This part ends the swing of a palletizing arm, at both ends, if the controller fails. It stands radially out of the fixed base, and a dog on the turning side runs into its flank.

Radii are from the turning axis, heights from the floor.
- Base neck: cast iron, outer face at radius 214. The metal there allows a radial bore at height 190, up to 55 mm deep.
- Dog: at height 190 it spans radii 248 to 266.
- A lug on the turning side passes over this part at height 208, between radii 219 and 243.
- The drive can press with 4,900 N m; this must leave no bend.
- A crash at full speed brings about 850 J. This part must absorb it without snapping, and spare the castings.
- It is then replaced on site, without dismantling the arm.

Quantity: 150 a year, plus spares.

Two loads decide this pin: it must stay straight under the drive and bend in a crash. The drive presses with 4,900 / 0.257 = 19 kN, 43 mm from the neck. On a diameter of 29.9 mm that gives 312 MPa, just under the yield of S355 at about 345. A pin of 26 mm would see 475 MPa and bend. The lug overhead rules out 36 mm; at 30 it clears by 3 mm.

S355 is ductile. At full yield the pin resists with 1.54 kN m, so bending through 33° (0.58 rad) takes 890 J, a little over the crash. That margin is to be tested.

It is turned from bar, 108 mm long: 50 in the base and 58 outside, which passes the dog by 6 mm. Only the inner 20 mm is knurled, to 30.4 mm, to grip the drilled 30 mm hole. A drill of this size can cut 0.2 mm over: a knurl of 30.05 mm would be 0.15 mm loose in such a hole, and the pin could work its way out, while 30.4 mm still bites by 0.2 mm. The rest slides, so a bent pin can be drawn out.

The part in build123d (millimetres):

```python
"""Waist stop pin. Its knurled end holds it in its drilled hole. z = 0 lies on the neck's face, at radius 214, and +z points outward."""

import math
from collections import namedtuple
from build123d import *

LEAD_IN = 0.5  # default chamfer; this pin's ends get 1
Turned = namedtuple("Turned", "outside inside grooves inner_grooves bevels", defaults=[(), (), (), ()])
Bevel = namedtuple("Bevel", "d z size angle", defaults=[45])  # size: in radius; angle: to the axis
WAIST_PIN = 30
WAIST_PIN_OUT = 58
WAIST_PIN_IN = 50
WAIST_PIN_KNURL = 20
# The knurl stands 0.4 over the drill's size, because the drill can cut 0.2 over
WAIST_STOP_PIN = Turned([(WAIST_PIN + 0.4, -WAIST_PIN_IN, WAIST_PIN_KNURL - WAIST_PIN_IN), (WAIST_PIN - 0.1, WAIST_PIN_KNURL - WAIST_PIN_IN, WAIST_PIN_OUT)])


def section(shape, edge=LEAD_IN):
    """The half section (radius, z) of a turned shape, counter-clockwise, with its outer corners chamfered."""
    start, end = shape.outside[0][1], shape.outside[-1][2]
    inside = list(shape.inside)
    if not inside or inside[-1][2] < end:
        inside.append((0, inside[-1][2] if inside else start, end))
    points = [(d / 2, z) for d, *span in shape.outside for z in span] + [(d / 2, z) for d, *span in inside for z in span][::-1]
    out = []
    for before, here, after in zip(points[-1:] + points, points, points[1:] + points[:1]):
        a, b = (Vector(p[0] - here[0], p[1] - here[1]).normalized() for p in (before, after))
        _, _, size, angle = next((bevel for bevel in shape.bevels if math.dist(here, (bevel.d / 2, bevel.z)) < LEAD_IN), Bevel(0, 0, edge))
        legs = [size if abs(v.X) > abs(v.Y) else size / math.tan(math.radians(angle)) for v in (a, b)]
        fits = here[0] and b.cross(a).Z > 0 and all(0 < leg < math.dist(here, end) - 1e-6 for leg, end in zip(legs, (before, after)))
        out += [(here[0] + leg * v.X, here[1] + leg * v.Y) for leg, v in zip(legs, (a, b))] if fits else [here]
    return out


def profile(shape, edge=LEAD_IN):
    """The sketch that is revolved about z."""
    with BuildSketch(Plane.XZ) as sketch:
        Polygon(*section(shape, edge), align=None)
        for d, z0, z1 in shape.grooves:
            with Locations((d / 2, z0)):
                Rectangle(10, z1 - z0, align=Align.MIN, mode=Mode.SUBTRACT)
        for d, z0, z1 in shape.inner_grooves:
            with Locations((0, z0)):
                Rectangle(d / 2, z1 - z0, align=Align.MIN, mode=Mode.SUBTRACT)
    return sketch.sketch


with BuildPart() as piece:
    revolve(profile(WAIST_STOP_PIN, 1), Axis.Z)

result = piece.part
```
